A wheel on an upright rod rolls along a pallet's edge and so guides a self-driving wrapper. The user sets its height by sliding the rod in a clamp. Heights below are from the floor, at the middle setting.

- Wheel: hub from 132 to 196 mm, bore 20 mm, with its own roller bearing. It must turn freely and not drop off.
- Clamp: a sleeve from 264 to 348 mm, bore 22.25 mm, with an M6 bolt pressing from the side at 336 mm.
- Setting range: at least 50 mm up and 60 mm down.
- On top: a hand knob with an M10 stud, 14 mm long.
- The pallet presses on the wheel's tread, whose middle is at 160 mm, with about 85 N; allow 500 N for a knock.
- Indoor use, handled daily.
- 500 a year.

The rod is 22 mm where it slides in the clamp, and 19.9 mm in the wheel's bearing. The step between them is the hub's upper stop.

A knock hurts most at the lowest setting asked for, 60 mm down. There the wheel's middle hangs 164 mm below the clamp, and 500 N gives 82 N m. On 22 mm that is 78 MPa, so free-cutting steel will do, and it turns and taps quickly.

- The 22 mm part is 232 mm long. It leaves 68 mm below the clamp and 80 mm above it, which covers the range both ways.
- The journal is 0.5 mm longer than the hub. A washer and M10 screw seat on the rod's end, and the wheel keeps that play.
- The upper end has the same M10 thread, 22 mm deep, for the knob.

It is turned from bright bar and zinc plated, as paint would scrape off in the clamp.

The part in build123d (millimetres):

```python
"""Feeler rod."""

from math import acos, sin, tan
from build123d import *

PITCH = {3: 0.5, 4: 0.7, 5: 0.8, 6: 1, 8: 1.25, 10: 1.5, 12: 1.75}
TAP_DRILL = {3: 2.5, 4: 3.3, 5: 4.2, 6: 5, 8: 6.8, 10: 8.5, 12: 10.2}


def across(axis, at=0):
    """The plane square to an axis. Its coordinates are y, z across X; x, z across Y; x, y across Z. It faces +X, -Y or +Z."""
    return {"X": Plane.YZ.offset(at), "Y": Plane.XZ.offset(-at), "Z": Plane.XY.offset(at)}[axis]


def rounded_path(corners, closed):
    """Lines and arcs through corners (x, y) or (x, y, radius); a negative radius is a chamfer."""
    points, turns = [Vector(c[0], c[1]) for c in corners], []
    for k, (corner, p) in enumerate(zip(corners, points)):
        if len(corner) < 3 or not corner[2] or not closed and k in (0, len(points) - 1):
            turns.append((p, None, p))
            continue
        a, b = (points[k - 1] - p).normalized(), (points[(k + 1) % len(points)] - p).normalized()
        half, r = acos(a.dot(b)) / 2, corner[2]
        turns.append((p - a * r, None, p - b * r) if r < 0 else (p + a * (r / tan(half)), p + (a + b).normalized() * (r / sin(half) - r), p + b * (r / tan(half))))
    edges = []
    for k, (start, middle, end) in enumerate(turns):
        if middle is not None:
            edges.append(Edge.make_three_point_arc(start, middle, end))
        elif (end - start).length > 1e-5:
            edges.append(Edge.make_line(start, end))
        if (closed or k + 1 < len(turns)) and (turns[(k + 1) % len(turns)][0] - end).length > 1e-5:
            edges.append(Edge.make_line(end, turns[(k + 1) % len(turns)][0]))
    return Wire(edges)


def outline(corners, plane=Plane.XY):
    """A sketch with these corners, each (x, y) or (x, y, radius), that faces the way its plane does."""
    area = sum(a[0] * b[1] - a[1] * b[0] for a, b in zip(corners, [*corners[1:], corners[0]]))
    return plane * Face(rounded_path(corners if area > 0 else corners[::-1], True))


def half_section(profile):
    """The sketch to revolve about Z, from corners (diameter, z) or (diameter, z, radius)."""
    return outline([(p[0] / 2, *p[1:]) for p in profile], Plane.XZ)


def tapped(d, depth, points=((0, 0),), plane=Plane.XY):
    """Blind threads from a plane into what lies behind it. The core hole goes three pitches deeper, and ends in the drill's point."""
    core, floor = TAP_DRILL[d], -depth - 3 * PITCH[d]
    for place in at(plane, points):
        revolve(place * half_section([(0, 0), (d, 0), (d, -depth), (core, -depth), (core, floor), (0, floor - 0.3 * core)]), Axis.Z.located(place), mode=Mode.SUBTRACT)


def at(plane, points=((0, 0),), flip=False):
    """Places on a plane, with Z along its normal or, flipped, against it."""
    return [plane.location * Pos(*p) * Rot(180 * flip, 0, 0) for p in points]


END_THREAD = 22


def tapped_ends(d, depth, ends):
    tapped(d, depth, plane=Plane((0, 0, ends[0]), z_dir=(0, 0, -1)))
    tapped(d, depth, plane=across("Z", ends[1]))


FRONT_JOURNAL = 19.9
FEELER_HUB, ROD_TOP = (132, 196), 428
FEELER_ROD = [(0, FEELER_HUB[0] - 0.5), (FRONT_JOURNAL, FEELER_HUB[0] - 0.5, -1), (FRONT_JOURNAL, FEELER_HUB[1]), (22, FEELER_HUB[1]), (22, ROD_TOP, -1), (0, ROD_TOP)]

with BuildPart() as rod:
    revolve(half_section(FEELER_ROD), Axis.Z)
    tapped_ends(10, END_THREAD, (FEELER_ROD[0][1], ROD_TOP))

result = rod.part
```
